- Closes the end of a hollow rod in a knee damper, and seats the spring inside it. The rod's end face is the datum.
- Rod: bore 12 mm; outside 13.6 at the end face, on a 20° bevel that narrows toward the end.
- On assembly this end goes first through a rod seal whose free lip is 13.2 across.
- Spring: 9.6 outside, 1 mm wire, pushing outward with up to 43 N.
- Before the damper is filled, an M3 rod passes the plug along its axis. Afterwards a round vent membrane, 9 across and 0.4 thick, is stuck on the outside; air must pass.
- At full bend, the frame comes within 4 mm of the rod's end face.
- The inside is dry; outside there may be water.
- 600 a year.

A force of 43 N is little, so the plug needs no thread. It is turned from 7075 bar and bonded in. The spigot is 11.95 mm across and 4 long; over some 139 mm² of glue the spring asks 0.3 MPa.

The nose continues the rod's 20° bevel for 2.5 mm and ends at 11.8 across. That is smaller than the seal's free lip, so the lip slides up the cone instead of catching on an edge. The flat end still has room for the 9 mm membrane, and with it the plug stands out 2.9 mm of the 4 allowed.

A 10 mm bore centres the spring, which rests on a floor 1.2 mm thick. The 3.4 hole in that floor passes the M3 rod, and later is the vent under the membrane.

The part in FreeCAD (millimetres):

```python
"""Tail plug. It seats the spring inside the hollow rod, the tail, and ends the tail's bevel. The M3 rod passes its floor; afterwards a membrane covers the hole and vents the dry side. The rod's end face lies at z = -52.5, and outward is -z."""

import math
import FreeCAD as App
import Part
from FreeCAD import Vector

FIT = 0.05
ROD_D = 14
ROD_PLAY = 0.05
TAIL_ROD_L = 52.5
TAIL_ROD_BORE = 12
BEVEL, BEVEL_L, NOSE_L, PLUG_SPIGOT, PLUG_BORE, PLUG_FLOOR = 20, 3, 2.5, 4, 10, 1.2  # the tail's bevel leads it into the U-cup
SETTER_HOLE = 3.4
FLOAT_SPRING_Z = PLUG_FLOOR - NOSE_L - TAIL_ROD_L


def half_section(*points):
    """The half section of a round piece about z, through (diameter, z)."""
    corners = [Vector(d / 2, 0, z) for d, z in points]
    return Part.Face(Part.makePolygon(corners + corners[:1]))


def bevelled(z):
    """The tail's diameter at z, on its bevel."""
    return ROD_D - ROD_PLAY - 2 * (BEVEL_L - NOSE_L - TAIL_ROD_L - z) * math.tan(math.radians(BEVEL))


spigot, end = TAIL_ROD_BORE - FIT, -TAIL_ROD_L - NOSE_L
top, chamfer = PLUG_SPIGOT - TAIL_ROD_L, 0.3
section = half_section((SETTER_HOLE, end), (bevelled(end), end), (bevelled(-TAIL_ROD_L), -TAIL_ROD_L), (spigot, -TAIL_ROD_L),
                       (spigot, top - chamfer), (spigot - 2 * chamfer, top), (PLUG_BORE, top),
                       (PLUG_BORE, FLOAT_SPRING_Z), (SETTER_HOLE, FLOAT_SPRING_Z))
plug = section.revolve(Vector(0, 0, 0), Vector(0, 0, 1), 360)

result = plug
Part.show(result)
```
